The cover closes a small servo's gearbox, supports its shafts and mounts it in a model. Datum: x from the case's middle, z from its base.

- Joint at z = 17, 23 × 12 mm, corners R1. The deck's lips rise 0.7 mm inside, 9.8 mm apart over their outer faces. Crush ribs on them, 10.06 mm across and 17.46 mm lengthwise, centre the cover by its side walls and screw posts.
- Mounting face at z = 17.7; 1.6 mm screws on 28 × 6.8 mm, or two 2 mm screws 28 mm apart on the centre line.
- Ball bearing 4 × 7 × 2 mm at x = 5.5, top at z = 26.2, 72 N sideways. A 3.99 mm shaft passes out; its arm turns above z = 27.9.
- Gear pin, 1 mm, at x = 0.1, ending at z = 24.9, 51 N.
- Gears up to 9.06 mm across reach z = 22.92.
- The output's lug (radius 4.75, 40° wide, top z = 23.6, toward +x in mid-travel) must stop 100° each way under 255 N mm. Its wheel's radius is 4.23.
- Four 1.2 mm thread-forming screws at x = ±10.1, y = ±4.6, tips at z = 20.8.
- 40,000 yearly.

Bearing seat, stops, screw posts and mounting tabs all come out of one mould in PA6-GF30, with walls of about 1 mm.

The bearing seat is 7.04 mm wide, and eight crush ribs close it to 6.92 mm. They grip the outer ring without needing a finely toleranced bore. A shoulder takes a pull on the shaft, and is relieved 0.15 mm over the inner ring. The pin slips into a closed 1.03 mm hole.

Two stops, 1.4 mm thick, reach in from the side walls, beside the output wheel and over it. The lug meets them over 1.58 mm² at a mean radius of 4.4 mm, which is 37 MPa.

The screws cut into 1.02 mm pilots over about 3.5 mm. The tabs are 2.9 mm thick, with four 1.8 mm holes and two 2.4 mm keyholes open to the ends. The roof slopes at both ends, and a cove runs along each long edge.

The part in FreeCAD (millimetres):

```python
"""Top cover."""

import math
import FreeCAD as App
import Part
from FreeCAD import Vector

LENGTH, WIDTH, CORNER_R = 23, 12, 1
TOP_Z = 17
ROOF_Z = 26
WALL, FLOOR_R = 1, 0.3  # the case's wall, and its radius at a floor
DRAFT = 0.5
SEAM = 0.1
SCREW_X, SCREW_Y = 10.1, 4.6
SCREW_PITCH = 0.3
SCREW_HOLE_D, SCREW_PILOT_D, SCREW_PILOT_DEPTH = 1.35, 1.02, 4.4
POST, POST_R = 2.8, 1.1  # corner posts round the screws, from the outside
POST_X, POST_Y = LENGTH / 2 - POST, WIDTH / 2 - POST
ROOF_END_Z, ROOF_FLAT, ROOF_BLEND_R = 24.4, (-6.2, 3.6), 3
COVE_R, COVE_Y, COVE_EDGE_R = 2.8, 7.1, 0.2
COVE_PATH = [(-12.5, 25.7), (-7, 26.45), (-2, 27.1), (3, 27.45), (7.5, 27.1), (12.5, 25.7)]  # x and height of the cove's centre
BOSS_D, BOSS_Z, BOSS_HOLE_D, BOSS_BLEND_R = 8.6, 27.1, 4.3, 0.2
LABEL_X, LABEL_SIZE, LABEL_DEPTH = -3.2, (5, 8.2), 0.1
TAB_SPAN, TAB_W, TAB_R, TAB_DRAFT = 32, 11.9, 2, 2
TAB_LOW_Z, TAB_PARTING_Z, TAB_HIGH_Z = 17.7, 18.7, 20.6
MOUNT_X, MOUNT_Y, MOUNT_D = 14, 3.4, 1.8
MOUNT_MOUTH_D, MOUNT_RECESS_D, MOUNT_RECESS_H = 3.2, 2.6, 1.3
KEYHOLE_D, KEYHOLE_THROAT, KEYHOLE_MOUTH = 2.4, 1.4, 1.9


class Gear:
    """Involute spur teeth of 20 degrees; top and foot are addendum and dedendum in modules."""

    def __init__(self, module, teeth, shift, top, foot=1.35):
        self.module, self.teeth, self.shift = module, teeth, shift
        self.top, self.foot = top, foot

    @property
    def pitch_r(self):
        return self.module * self.teeth / 2

    @property
    def tip_r(self):
        return self.pitch_r + self.module * (self.top + self.shift)


PINIONS = {1: Gear(0.2, 10, 0.4, 0.95), 2: Gear(0.2, 13, 0.4, 0.95), 3: Gear(0.3, 9, 0.4, 0.9, 1.25)}
OUTPUT_WHEEL = Gear(0.3, 27, -0.4, 1, 1.25)
FACE = {1: 0.8, 2: 1, 3: 1.4}
WHEEL_GAP, END_FLOAT = 0.3, 0.07  # between two wheels, and at each thrust face
BORE_LEAD = 0.15
OUTPUT_X = 5.5
PIN_X = OUTPUT_X - OUTPUT_WHEEL.pitch_r - PINIONS[3].pitch_r
MOTOR_L = 12
BOARD_Z, BOARD_T = 2.3, 0.6
PLATE_Z = BOARD_Z + BOARD_T + MOTOR_L  # the deck's plate lies on the motor
PIN_L = 10
PIN_BOSS_D = 2.8
PIN_BOSS_H = 0.2
PIN_TOP_D = 1.03
PIN_END_ROOM = 0.35
GEAR_Z = {1: PLATE_Z + WALL + PIN_BOSS_H + END_FLOAT}
GEAR_Z[2] = GEAR_Z[1] + FACE[1] + WHEEL_GAP
GEAR_Z[3] = GEAR_Z[2] + FACE[2] + WHEEL_GAP
OUTPUT_Z, OUTPUT_FACE = GEAR_Z[3] + FACE[3] + WHEEL_GAP, 2.5
PINION_TOP_Z = {1: GEAR_Z[3] - END_FLOAT, 2: OUTPUT_Z - END_FLOAT, 3: OUTPUT_Z + OUTPUT_FACE + 0.15}
BEARING_D = 7
BEARING_W = 2
BEARING_TOP_Z = BOSS_Z - 0.9
BEARING_Z = BEARING_TOP_Z - BEARING_W
SEAT_D, SEAT_RELIEF = 7.04, 0.15  # and the room over the inner ring
SEAT_RIBS, SEAT_RIB_R, SEAT_GRIP_D = 8, 0.4, 6.92  # crush ribs that grip the outer ring
TRAVEL = 90
STOP_ANGLE = TRAVEL + 10  # past the 3.4 degrees of braking from full speed and the sensor's 4.4 of error
LUG_HALF_ANGLE = 1.5 * 360 / OUTPUT_WHEEL.teeth  # it takes the place of three teeth that never mesh
STOP_T, STOP_CLEAR = 1.4, 0.17  # the top cover's stops: their thickness, and their room to wheel and bearing
INNER_L, INNER_W = LENGTH - 2 * WALL, WIDTH - 2 * WALL
SCREW_PLACES = [(sx * SCREW_X, sy * SCREW_Y) for sx in (-1, 1) for sy in (-1, 1)]
X_AXIS, Y_AXIS, Z_AXIS = Vector(1, 0, 0), Vector(0, 1, 0), Vector(0, 0, 1)


def spread(height, taper):
    return height * math.tan(math.radians(taper))


def rounded_rectangle(length, width, radius, z, x=0, y=0):
    u, v = length / 2 - radius, width / 2 - radius
    centres = [(u, v), (-u, v), (-u, -v), (u, -v)]
    arcs = [Part.makeCircle(radius, Vector(x + cx, y + cy, z), Z_AXIS, 90 * i, 90 * i + 90) for i, (cx, cy) in enumerate(centres)]
    edges = []
    for arc, following in zip(arcs, arcs[1:] + arcs[:1]):
        start = arc.valueAt(arc.LastParameter)
        end = following.valueAt(following.FirstParameter)
        edges += [arc, Part.makeLine(start, end)]
    return Part.Wire(edges)


def drafted_block(length, width, radius, z, height, taper, x=0, y=0):
    """A rounded block that narrows upward by the taper."""
    d = spread(height, taper)
    low = rounded_rectangle(length, width, radius, z, x, y)
    high = rounded_rectangle(length - 2 * d, width - 2 * d, radius - d, z + height, x, y)
    return Part.makeLoft([low, high], True, True)


def roof_body(inset=0):
    """The top cover from the side: a ramp over the motor, a level roof, and an arch behind the output."""
    end, roof, low = LENGTH / 2, ROOF_Z - inset, ROOF_END_Z - inset
    run, drop = end - ROOF_FLAT[1], roof - low
    arch_r = (run ** 2 + drop ** 2) / (2 * drop)
    half = math.atan2(drop, run)

    def point(x, z):
        return Vector(x, -WIDTH, z)

    middle = point(ROOF_FLAT[1] + arch_r * math.sin(half), roof - arch_r * (1 - math.cos(half)))
    profile = Part.Wire([
        Part.makeLine(point(-end, low), point(ROOF_FLAT[0], roof)),
        Part.makeLine(point(ROOF_FLAT[0], roof), point(ROOF_FLAT[1], roof)),
        Part.Arc(point(ROOF_FLAT[1], roof), middle, point(end, low)).toShape(),
        Part.makeLine(point(end, low), point(end, TOP_Z)),
        Part.makeLine(point(end, TOP_Z), point(-end, TOP_Z)),
        Part.makeLine(point(-end, TOP_Z), point(-end, low)),
    ])
    body = Part.Face(profile).extrude(Vector(0, 2 * WIDTH, 0))
    bend = Vector(ROOF_FLAT[0], 0, roof)
    body = body.makeFillet(ROOF_BLEND_R, [e for e in body.Edges if (e.CenterOfMass - bend).Length < 0.01])
    if not inset:
        ends = [e for e in body.Edges if abs(e.CenterOfMass.z - low) < 0.01 and abs(e.CenterOfMass.y) < 0.01]
        body = body.makeFillet(0.35, ends)
    return body


def cove(side, inset=0):
    """Circles along the arch that scoops out one long edge of the roof."""
    turn = App.Rotation(Vector(0, side, 0), Vector(0, 0, side), X_AXIS, "ZXY")
    circles = []
    for x, z in COVE_PATH:
        circle = Part.Wire([Part.makeCircle(COVE_R + inset)])
        circle.Placement = App.Placement(Vector(x, side * COVE_Y, z), turn)
        circles.append(circle)
    return Part.makeLoft(circles, True, False, False, 8)


def stops(z, inner_r):
    """The two stops on the top cover's side walls, from inner_r outward. The output's lug meets each with its whole flank."""
    pair = []
    for side, low_y in ((1, 0), (-1, -STOP_T)):
        stop = Part.makeBox(WIDTH / 2 + WALL - inner_r, STOP_T, ROOF_Z - z, Vector(inner_r, low_y, z))
        stop.rotate(Vector(0, 0, 0), Z_AXIS, side * (STOP_ANGLE + LUG_HALF_ANGLE))
        stop.translate(Vector(OUTPUT_X, 0, 0))
        pair.append(stop)
    return pair


def top_cover_room():
    """What the top cover's core forms: the gear room, less bearing seat, pin boss and stops."""
    thrust_z = PINION_TOP_Z[3] + END_FLOAT
    sections = []
    for z in (TOP_Z, ROOF_Z):
        d = spread(z - TOP_Z, DRAFT)
        x, y = INNER_L / 2 - d, INNER_W / 2 - d
        sections.append(Part.makePolygon([Vector(-x, -y, z), Vector(x, -y, z), Vector(x, y, z), Vector(-x, y, z), Vector(-x, -y, z)]))
    room = Part.makeLoft(sections, True, True).common(roof_body(WALL))
    for side in (-1, 1):
        room = room.cut(cove(side, WALL))
    ceiling = [e for e in room.Edges if ROOF_END_Z - 2 * WALL <= e.CenterOfMass.z <= ROOF_Z]
    room = room.makeFillet(FLOOR_R, [e for e in ceiling if abs(e.CenterOfMass.x) > POST_X or abs(e.CenterOfMass.y) > POST_Y])
    for sx in (-1, 1):
        for sy in (-1, 1):
            room = room.cut(drafted_block(2 * POST, 2 * POST, POST_R, TOP_Z, ROOF_Z - TOP_Z, -DRAFT, sx * LENGTH / 2, sy * WIDTH / 2))
    room = room.cut(Part.makeCylinder(BEARING_D / 2 + WALL, BEARING_W, Vector(OUTPUT_X, 0, BEARING_Z)))
    room = room.cut(Part.makeCylinder(PIN_BOSS_D / 2, ROOF_Z - thrust_z, Vector(PIN_X, 0, thrust_z)))
    # Each stop reaches in over the output wheel, and down beside it
    for z, clear_r in ((thrust_z, BEARING_D / 2), (OUTPUT_Z + 0.1, OUTPUT_WHEEL.tip_r)):
        for stop in stops(z, clear_r + STOP_CLEAR):
            room = room.cut(stop)
    room = room.removeSplitter()
    seat_r, ring_r = SEAT_D / 2, BEARING_D / 2 - 0.6
    seat = [(0, BEARING_Z - 0.1), (seat_r + 0.12, BEARING_Z - 0.1), (seat_r, BEARING_Z + 0.2), (seat_r, BEARING_TOP_Z), (ring_r, BEARING_TOP_Z), (ring_r, BEARING_TOP_Z + SEAT_RELIEF), (0, BEARING_TOP_Z + SEAT_RELIEF)]
    profile = Part.makePolygon([Vector(OUTPUT_X + r, 0, z) for r, z in seat + seat[:1]])
    room = room.fuse(Part.Face(profile).revolve(Vector(OUTPUT_X, 0, 0), Z_AXIS, 360)).removeSplitter()
    for i in range(SEAT_RIBS):
        angle = math.radians((180 + 360 * i) / SEAT_RIBS)
        r = SEAT_GRIP_D / 2 + SEAT_RIB_R
        foot = Vector(OUTPUT_X + r * math.cos(angle), r * math.sin(angle), BEARING_Z + 0.5)
        room = room.cut(Part.makeCylinder(SEAT_RIB_R, BEARING_W, foot))
        room = room.cut(Part.makeCone(SEAT_RIB_R - 0.1, SEAT_RIB_R, 0.3, foot - Vector(0, 0, 0.3)))
    pin_foot = Vector(PIN_X, 0, thrust_z)
    room = room.fuse(Part.makeCylinder(PIN_TOP_D / 2, PLATE_Z + PIN_L + PIN_END_ROOM - thrust_z, pin_foot))
    room = room.fuse(Part.makeCone(PIN_TOP_D / 2 + BORE_LEAD, PIN_TOP_D / 2, 0.3, pin_foot))
    return room.removeSplitter()


def tab_half(height):
    """Both mounting tabs from their parting line up, each with its keyhole."""
    half = drafted_block(TAB_SPAN, TAB_W, TAB_R, TAB_PARTING_Z, height, TAB_DRAFT)
    slope = (KEYHOLE_MOUTH - KEYHOLE_THROAT) / 2 / (TAB_SPAN / 2 - MOUNT_X - 1.2)
    reach = TAB_SPAN / 2 - MOUNT_X + 1  # the slot's cutter runs out past the tab's end
    sections = []
    for z in (0, height):
        d = spread(z, TAB_DRAFT)
        throat = KEYHOLE_THROAT / 2 + d
        bend = 1.2 + d * (1 - math.hypot(1, slope)) / slope
        mouth = throat + slope * (reach - bend)
        points = [(0, -throat), (bend, -throat), (reach, -mouth), (reach, mouth), (bend, throat), (0, throat), (0, -throat)]
        sections.append(Part.makePolygon([Vector(MOUNT_X + x, y, TAB_PARTING_Z + z) for x, y in points]))
    slot = Part.makeLoft(sections, True, True)
    eye = Part.makeCone(KEYHOLE_D / 2, KEYHOLE_D / 2 + spread(height, TAB_DRAFT), height, Vector(MOUNT_X, 0, TAB_PARTING_Z))
    for angle in (0, 180):
        for cutter in (eye, slot):
            half = half.cut(cutter.rotated(Vector(0, 0, 0), Z_AXIS, angle))
    return half


mounts = [Vector(sx * MOUNT_X, sy * MOUNT_Y, TAB_HIGH_Z) for sx in (-1, 1) for sy in (-1, 1)]
tabs = tab_half(TAB_HIGH_Z - TAB_PARTING_Z)
tabs = tabs.fuse(tab_half(TAB_PARTING_Z - TAB_LOW_Z).mirror(Vector(0, 0, TAB_PARTING_Z), Z_AXIS)).removeSplitter()
tabs = tabs.makeFillet(0.25, [e for e in tabs.Edges if e.BoundBox.ZMin > TAB_HIGH_Z - 0.01])
sink_h = MOUNT_MOUTH_D / 2 / math.tan(math.radians(80 / 2))
for mount in mounts:
    tabs = tabs.cut(Part.makeCylinder(MOUNT_D / 2, TAB_HIGH_Z - TAB_LOW_Z, mount - Vector(0, 0, TAB_HIGH_Z - TAB_LOW_Z)))
    tabs = tabs.cut(Part.makeCylinder(MOUNT_RECESS_D / 2, MOUNT_RECESS_H, mount - Vector(0, 0, MOUNT_RECESS_H)))
    tabs = tabs.cut(Part.makeCone(0, MOUNT_MOUTH_D / 2, sink_h, mount - Vector(0, 0, sink_h)))

cover = drafted_block(LENGTH, WIDTH, CORNER_R, TOP_Z, ROOF_Z - TOP_Z + 1, DRAFT)
cover = cover.makeChamfer(SEAM, [e for e in cover.Edges if e.BoundBox.ZMax < TOP_Z + 0.01])
cover = cover.common(roof_body())
for side in (-1, 1):
    cover = cover.cut(cove(side))
coves = [f for f in cover.Faces if isinstance(f.Surface, Part.BSplineSurface) and f.BoundBox.XLength > LENGTH / 2]
cover = cover.makeFillet(COVE_EDGE_R, [e for f in coves for e in f.Edges])

# Boss round the output
boss_h = BOSS_Z - BEARING_Z
boss = Part.makeCone(BOSS_D / 2 + spread(boss_h, 2 * DRAFT), BOSS_D / 2, boss_h, Vector(OUTPUT_X, 0, BEARING_Z))
cover = cover.fuse(boss).removeSplitter()
foot = []
for e in cover.Edges:
    if isinstance(e.Curve, Part.Line) or not BEARING_Z <= e.CenterOfMass.z <= BOSS_Z - 0.5:
        continue
    first, last = e.ParameterRange
    points = [e.valueAt(t) for t in (first, (first + last) / 2, last)]
    if all(math.hypot(p.x - OUTPUT_X, p.y) < BOSS_D / 2 + 0.1 for p in points):
        foot.append(e)
cover = cover.makeFillet(BOSS_BLEND_R, foot)
cover = cover.makeFillet(0.25, [e for e in cover.Edges if e.CenterOfMass.z > BOSS_Z - 0.01])

# Shallow field for the type label
label = Part.Face(rounded_rectangle(*LABEL_SIZE, 0.3, ROOF_Z, LABEL_X))
cover = cover.cut(label.extrude(Vector(0, 0, -LABEL_DEPTH)))
cover = cover.fuse(tabs).removeSplitter()

# Blend from each tab up to the end wall
blend_w = WIDTH - 2 * CORNER_R
blend = Part.makeBox(LENGTH + 0.7, blend_w, 0.8, Vector(-(LENGTH + 0.7) / 2, -blend_w / 2, TAB_HIGH_Z - 0.4))
for side in (-1, 1):
    blend = blend.cut(Part.makeCylinder(0.41, WIDTH, Vector(side * (LENGTH / 2 + 0.37), -WIDTH / 2, TAB_HIGH_Z + 0.41), Y_AXIS))
cover = cover.fuse(blend).removeSplitter()
cover = cover.cut(top_cover_room())
cover = cover.cut(Part.makeCylinder(BOSS_HOLE_D / 2, BOSS_Z - BEARING_TOP_Z, Vector(OUTPUT_X, 0, BEARING_TOP_Z)))

# Pilot holes for the case screws
for x, y in SCREW_PLACES:
    place = Vector(x, y, TOP_Z)
    cover = cover.cut(Part.makeCone(SCREW_PILOT_D / 2, SCREW_PILOT_D / 2 - spread(SCREW_PILOT_DEPTH, DRAFT / 2), SCREW_PILOT_DEPTH, place))
    cover = cover.cut(Part.makeCone(SCREW_HOLE_D / 2, SCREW_PILOT_D / 2 - 0.02, SCREW_PITCH, place))

result = cover
Part.show(result)
```
